This part links the thumb cap of a hand pipette to its plunger rod, and its lower end face sets the measuring stop. Heights in mm from that face, at rest.

- Rod: stainless, Ø4.8 knurl over its top 8 mm, ending at 7.5. It must stay on without glue.
- Guide: fixed collar with a Ø11.3 bore, its narrowest point at 6.9. The part slides down 13.45 through it.
- Stop: flat ring from Ø9.1 to Ø11.3, met after 10.45 of travel.
- Cap: skirt rim at 25.3, bore Ø14.64. Two lugs reach in to Ø13.96 between 0.5 and 0.9 above the rim. The cap seats 4.8 above its rim and must snap on and off by hand.
- Thumb load 40 N.
- Wiped with 70 % ethanol.
- 30,000 a year.

Polypropylene resists the ethanol, and the shape suits a straight-pull mould parted at the head, which keeps a seam off the sliding stem.

The stem grows from Ø10.7 at its end to Ø11.1 at the neck. That is its draft, and it leaves 0.12 to 0.24 mm a side in the guide. The rod is pressed into a Ø4.7 hole, 0.1 mm under the knurl, down to a floor at 7.5 mm. The push on the rod therefore goes through the floor, not the knurl.

Above a 2 mm web the stem is hollow, with walls of 1.6 to 1.8 mm, to avoid sinks. At 40 N that tube carries 0.8 MPa. The end face meets the stop over 18 mm², or 2.2 MPa. The head is Ø14.6 with an undercut of 0.34 mm below its widest line, where the cap's lugs catch.

The model, in build123d:

```python
"""Knob."""

from math import radians, tan
from build123d import *

draft = 0.5
slope = tan(radians(draft))
cap_z = 270.3
knob_z = 245
knob_d, neck_h = 11.1, 22.8
knob_head_d = 14.6
knob_head_h = 4.8
bead = 0.32
bead_h = 1.5
rod_grip = 7.5
knurl_d = 4.8
press = 0.1


def profile(*points):
    """Half section of a round piece, from corners (radius, height) or (radius, height, fillet)."""
    with BuildSketch(Plane.XZ) as section:
        Polygon(*[point[:2] for point in points], align=None)
        for r, z, radius in (point for point in points if len(point) > 2):
            fillet(section.vertices().sort_by_distance((r, z))[0], radius)
    return section.sketch


rim, r, head = cap_z - knob_z, knob_d / 2, knob_head_d / 2
top, end, hole = rim + knob_head_h, r - neck_h * slope, (knurl_d - press) / 2
with BuildPart() as knob:
    revolve(profile((hole + 0.4, 0), (end - 0.2, 0), (end, 0.2), (r, neck_h, 0.8), (head - 0.42, rim - 1, 1.5), (head - bead - 0.02, rim + bead_h - 0.6), (head, rim + bead_h),
                    (head - 0.3, top - 0.48), (head - 0.78, top), (head - 1.9, top), (head - 2, rim), (r - 1.6, neck_h + 0.8, 2), (r - 1.9, rod_grip + 2, 1),
                    (0, rod_grip + 2), (0, rod_grip), (hole, rod_grip), (hole, 0.8)))

result = knob.part
```
